- Carries the air cleaner of a six-cylinder diesel behind the engine, in line with the turbocharger's inlet.
- Datum: the rear face of the cylinder head, the crankshaft's axis for height, and the engine's middle plane for distances to the right.
- Head: flat from 425 to 550 mm high and to 109 mm right. It has four M10 threads, at 25 and 90 mm right, 460 and 520 mm high.
- Cleaner: its feet stand 580 mm high. Their M8 threads are at 145 and 235 mm right, 60 and 220 mm behind the head, and open downward.
- The cleaner weighs 3.6 kg. Its middle is 165 mm behind the head.
- The rocker housing begins 15 mm in front of the head's rear face, above 550 mm.
- It shakes with the engine, which runs at 1800 rpm, in warm and sometimes damp air.
- 1,000 sets a year, one in each.

The head offers an upright face and the cleaner needs a level one, so the bracket is an L with a single bend, and a gusset in its angle. Both are laser cut from 5 mm S235. The L is bent on the brake, the gusset is MAG welded in, and the whole is powder coated.

The cleaner hangs out by 165 mm: 3.6 × 9.81 × 165 = 5,800 N mm. If only the 115 mm of width round the bolts carries this, less two holes of 11 mm, the stress is 5,800 × 6 / (93 × 5²) = 15 MPa. The yield is 235 MPa, which leaves a wide margin for the weight at rest.

It doesn't do for the engine's shaking, because the L without its gusset is too limp. The 60 mm of upright above the bolts, again 115 mm wide, lets the cleaner down by 5,800 × 60 × 165 / (210,000 × 115 × 5³ / 12) = 0.23 mm. The first 60 mm of the shelf, 260 mm wide, adds 35 × (165³ − 105³) / (3 × 210,000 × 260 × 5³ / 12) = 0.07 mm. A sag of 0.3 mm means a natural frequency of √(9,810 / 0.3) / 2π = 29 Hz, and the engine turns at 30 Hz. The plain L would shake in resonance and could crack.

So the gusset stands in the angle under the shelf at 117 mm right, between the head's bolts and the cleaner's, with room for a socket on either side. It runs 200 mm along the shelf and 110 mm down the upright. Its corner is cut off to clear the bend. On edge it has 5 × 110³ / 12 = 555,000 mm⁴ at the upright, against 2,700 mm⁴ for the sheet.

What still gives is the sheet beside the gusset. The 27 mm of upright between it and the nearer bolts, 140 mm high, twists and lets the cleaner down by 5,800 × 27 × 165 / (80,000 × 140 × 5³ / 3) = 0.06 mm. The cleaner's middle lies 73 mm to the gusset's right, which twists the first 60 mm of the shelf, 140 mm wide on that side: 35 × 73² × 60 / (80,000 × 140 × 5³ / 3) = 0.02 mm. A sag of 0.08 mm means √(9,810 / 0.08) / 2π = 56 Hz, nearly twice the engine's 30 Hz.

This sum is rough. It leaves out the grip of the bolts' heads on the sheet, which raises the figure, and the 135 mm by which the cleaner's middle stands above the shelf, which lets it sway and lowers the figure. The first one is therefore to be tapped with the cleaner on it: no natural frequency may lie near 30 Hz, or near the 90 Hz at which the cylinders fire.

The sheet is 260 mm wide, because the head's bolts lie near the middle of the engine and the cleaner lies to the right. The shelf reaches 245 mm back, 25 mm past the last bolts. One corner of each leg carries no bolt and is cut off at a slant.

The cleaner's bolts go in from below through 9 mm holes.

CAD program (build123d, mm):

```python
"""Cleaner bracket. The origin lies 580 mm above the crankshaft's axis, on the head's rear face and in the engine's middle plane.
X points right, Y to the engine's front, Z up."""

from build123d import *

RAIL_T = 5
RAIL_R = 6
T, R = 2, 2  # defaults of folded; this bracket's sheet is RAIL_T, its inside bend radius RAIL_R
SHAFT_Z, COUPLING_Y = 500, 1340
BLOCK_REAR = 150
TURBO_X = 190
GUSSET_X, GUSSET_L, GUSSET_H = 117, 200, 110  # its middle plane, then its reach along the shelf and down the upright
GUSSET_TOE, GUSSET_SNIP = 15, 12  # blunt ends for the weld; the corner that is cut off to clear the bend
X, Y, Z = Vector(1, 0, 0), Vector(0, 1, 0), Vector(0, 0, 1)
WAY = {"x": X, "y": Y, "z": Z}
CUT = Mode.SUBTRACT


def spot(at, *point):
    """A point of the frame at, in the product's frame."""
    return (at * Pos(*point)).position


def heading(at, way):
    return spot(at, *way) - at.position


def facing(point, way):
    return Plane(origin=point, z_dir=way).location


def outline(points):
    """Sketch of a closed outline; a third number rounds that corner."""
    with BuildSketch() as sketch:
        Polygon(*[p[:2] for p in points], align=None)
        for p in points:
            if len(p) > 2 and p[2]:
                fillet(sketch.vertices().sort_by_distance((*p[:2], 0))[0], p[2])
    return sketch.sketch


def prism(axis, start, end, section, mode=Mode.ADD, at=(Location(),)):
    """Extrudes a section, or a pattern of it, along an axis. Its coordinates are y, z for x; x, z for y; x, y for z."""
    plane = {"x": Plane.YZ.offset(start), "y": Plane.XZ.offset(-start), "z": Plane.XY.offset(start)}[axis]
    sketch = outline(section) if isinstance(section, list) else section
    places = [place if isinstance(place, Location) else Pos(*place) for place in at]
    extrude([plane.location * place * face for place in places for face in sketch.faces()], amount=end - start, dir=WAY[axis], mode=mode)


def turned(profile, origin=(0, 0, 0), way=Z, mode=Mode.ADD):
    """Revolves a profile of (radius, length) about an axis."""
    revolve(facing(origin, way) * (Plane.XZ * outline(profile)), Axis(origin, way), mode=mode)


def folded(path, t=T, r=R):
    """Section of a bent sheet. The path follows one face, the metal lies to its left; a third number is that bend's inside radius."""
    ways = [(Vector(*b[:2]) - Vector(*a[:2])).normalized() for a, b in zip(path, path[1:])]
    near, far = [], []
    for p, before, after in zip(path, ways[:1] + ways, ways + ways[-1:]):
        shift = Z.cross(before + after) * (t / (1 + before.dot(after)))
        inside, turn = p[2] if len(p) > 2 else r, before.cross(after).Z
        radii = (0, 0) if abs(turn) < 1e-6 else (inside + t, inside) if turn > 0 else (inside, inside + t)
        near.append((p[0], p[1], radii[0]))
        far.append((p[0] + shift.X, p[1] + shift.Y, radii[1]))
    return near + far[::-1]


ENGINE_AT = Pos(0, COUPLING_Y, SHAFT_Z)
SHELF_AT = ENGINE_AT * Pos(0, BLOCK_REAR, 580)
CLEARANCE = {3: 3.4, 4: 4.5, 5: 5.5, 6: 6.6, 8: 9, 10: 11, 12: 13.5}
RIVET_PLAY = 0.3  # as cut; the powder coat takes half of it
CLINCH = {4: (5.4, 7.9, 2), 5: (6.4, 8.7, 2), 6: (8.7, 11, 4)}  # shank, body, height


class Fix:
    """A pattern of like screws or rivets, given in the frame at: the points under their heads, the way the heads face,
    the thickness that they clamp, and the depth of the thread, or of the sheet that carries their clinch nuts."""
    def __init__(self, screw, at, points, way, grip, into=0, nut=""):
        self.screw, self.at, self.points, self.way = screw, at, points, way
        self.grip, self.into, self.nut = grip, into, nut
        self.d, self.length = map(int, self.screw.split()[-1].lstrip("M").split("x"))
        self.places = [self.at * facing(p, self.way) for p in self.points]
        self.out = heading(self.at, self.way)


def drill(at, *fixes):
    """The holes of these fastenings, in a piece that stands at at."""
    bores = []
    for fix in fixes:
        steps = [(fix.d + RIVET_PLAY if "Rivet" in fix.screw else CLEARANCE[fix.d], 0, fix.grip)]
        if fix.into:
            steps.append((CLINCH[fix.d][0] if fix.nut == "Clinch nut" else fix.d, fix.grip, fix.grip + fix.into))
        with BuildPart() as bore:
            turned([(0, 0), *[(d / 2, -z) for d, *span in steps for z in span], (0, -fix.grip - fix.into)])
        bores += [at.inverse() * place * bore.solid() for place in fix.places]
    add(bores, mode=CUT)


SHELF_BOLTS = Fix("Bolt M10x25", SHELF_AT, [(x, -5, z) for x in (25, 90) for z in (-60, -120)], -Y, 5, 24)
CLEANER_BOLTS = Fix("Bolt M8x16", SHELF_AT, [(TURBO_X + x, y, -5) for x in (-45, 45) for y in (-60, -220)], -Z, 5, 14)

with BuildPart() as p:
    prism("x", 0, 260, folded([(0, -145), (0, 0), (-245, 0)], RAIL_T, RAIL_R))
    prism("y", -RAIL_T, 0, [(115, -145), (260, -145), (260, -35)], CUT)
    prism("z", -RAIL_T, 0, [(0, -35), (0, -245), (120, -245)], CUT)
    inner = -RAIL_T  # the inside face of both legs
    prism("x", GUSSET_X - RAIL_T / 2, GUSSET_X + RAIL_T / 2, [  # gusset, MAG welded in; keeps the bracket out of resonance with the engine
        (inner - GUSSET_SNIP, inner), (inner - GUSSET_L, inner), (inner - GUSSET_L, inner - GUSSET_TOE),
        (inner - GUSSET_TOE, inner - GUSSET_H), (inner, inner - GUSSET_H), (inner, inner - GUSSET_SNIP)])
    drill(SHELF_AT, SHELF_BOLTS, CLEANER_BOLTS)

result = p.part
```
